- Keeps paint mist out from under a long, thin cast cover on a robot's upper arm. The room beneath is not pressurised.
- Datum: shoulder axis; z runs to the elbow axis at 365 mm, x across.
- Arm and cover outline: radius 79 about the shoulder, 63 about the elbow. Hollows of radius 120 lead to a waist of half width 57 at z = 91 and 55 at z = 311.
- Cover rim: about 3.8 mm wide.
- A raised rib on the arm, 47 x 226 mm with 12 mm corners, is centred at z = 191. Its machined foot is wider, 50 x 229 mm with 13.5 mm corners, and stands 2 mm above the face that the gasket lies on.
- Screw heads reach radius 70 round the shoulder and 55 round the elbow.
- Only four M5 screws hold the cover, at x = ±35, z = 95 and 285. Each has a spacer of 10 mm diameter, 1.5 mm thick.
- Solvents: xylene, ketones, esters.
- Volume: 300 a year.

Two pairs of screws 190 mm apart cannot press solid rubber evenly under a thin cover; it would bow between them. I use closed-cell fluororubber sponge of the ETP type, which yields easily and stands the solvents. The spacers fix the gap at 1.5 mm, so a 2 mm sheet is squeezed by a quarter.

The band's inner edge lies 5 mm inside the outline, at radius 74 round the shoulder and 58 round the elbow. That clears the screw heads by 3 mm or more. The outer edge is held back 0.3 mm.

The 10.2 mm holes slip over the spacers. Their eyes are 40 mm across, because an eye below 34 mm would not reach the band at the waist. On the inside the eyes are cut back to 51 x 230 mm, which clears the rib's foot by 0.5 mm all round. The whole ring is cut from one sheet.

The part in CadQuery (millimetres):

```python
"""Drive gasket. The origin is on the shoulder axis; y here is the brief's z, toward the elbow, and the sheet's thickness runs along z from the arm's face."""

import math
import cadquery as cq


def grid(xs, ys):
    return [(x, y) for x in xs for y in ys]


def pm(size):
    return (-size, size)


def corners(length, width, r, x=0, y=0):
    a, b = length / 2 - r, width / 2 - r
    return [(x + a, y + b, r), (x - a, y + b, r), (x - a, y - b, r), (x + a, y - b, r)]


UPPER_ARM = 365
FOAM, FOAM_SPACER = 2, (5.3, 10, 1.5)
DRIVE_OUTLINE = (79, 57, 55, 63)  # shoulder radius, half widths near shoulder and elbow, elbow radius
DRIVE_SCREWS = grid(pm(35), (95, 285))
SPINE = (47, 226, 12, 0, 191)


def outline(circles, inset=0):
    """A closed wire of arcs and their tangents, anticlockwise round circles (x, y, r); a negative r is a hollow."""
    circles = [(cq.Vector(x, y), r - inset) for x, y, r in circles]
    pairs = list(zip(circles, circles[1:] + circles[:1]))
    normals = [math.atan2((b - a).y, (b - a).x) - math.acos((r - s) / (b - a).Length) for (a, r), (b, s) in pairs]

    def on_circle(centre, r, angle):
        return (centre.x + r * math.cos(angle), centre.y + r * math.sin(angle))

    wire = cq.Workplane("XY").moveTo(*on_circle(*circles[0], normals[-1]))
    for k, ((a, r), (b, s)) in enumerate(pairs):
        start = normals[k - 1]
        turn = (normals[k] - start) % math.tau - (math.tau if r < 0 else 0)
        wire = wire.threePointArc(on_circle(a, r, start + turn / 2), on_circle(a, r, start + turn))
        wire = wire.lineTo(*on_circle(b, s, normals[k]))
    return wire.close()


def gasket(circles, screws, eye, hole, thick, wide=5):
    eyes = cq.Workplane("XY").pushPoints(screws).circle(eye / 2).extrude(thick)
    holes = cq.Workplane("XY").pushPoints(screws).circle(hole / 2).extrude(thick)
    opening = outline(circles, wide).extrude(thick).cut(eyes)
    return outline(circles, 0.3).extrude(thick).cut(opening).cut(holes)


def waisted(shoulder_r, low_half, high_half, elbow_r, blend=120):
    """Two hubs and the narrower shank between them."""
    low = (low_half + blend, math.sqrt((shoulder_r + blend + 0.2) ** 2 - (low_half + blend) ** 2))
    high = (high_half + blend, UPPER_ARM - math.sqrt((elbow_r + blend + 0.2) ** 2 - (high_half + blend) ** 2))
    return [(0, 0, shoulder_r), (*low, -blend), (*high, -blend), (0, UPPER_ARM, elbow_r), (-high[0], high[1], -blend), (-low[0], low[1], -blend)]


sheet = gasket(waisted(*DRIVE_OUTLINE), DRIVE_SCREWS, eye=40, hole=FOAM_SPACER[1] + 0.2, thick=FOAM)
sheet = sheet.cut(outline(corners(*SPINE), -2).extrude(FOAM))

result = sheet
```
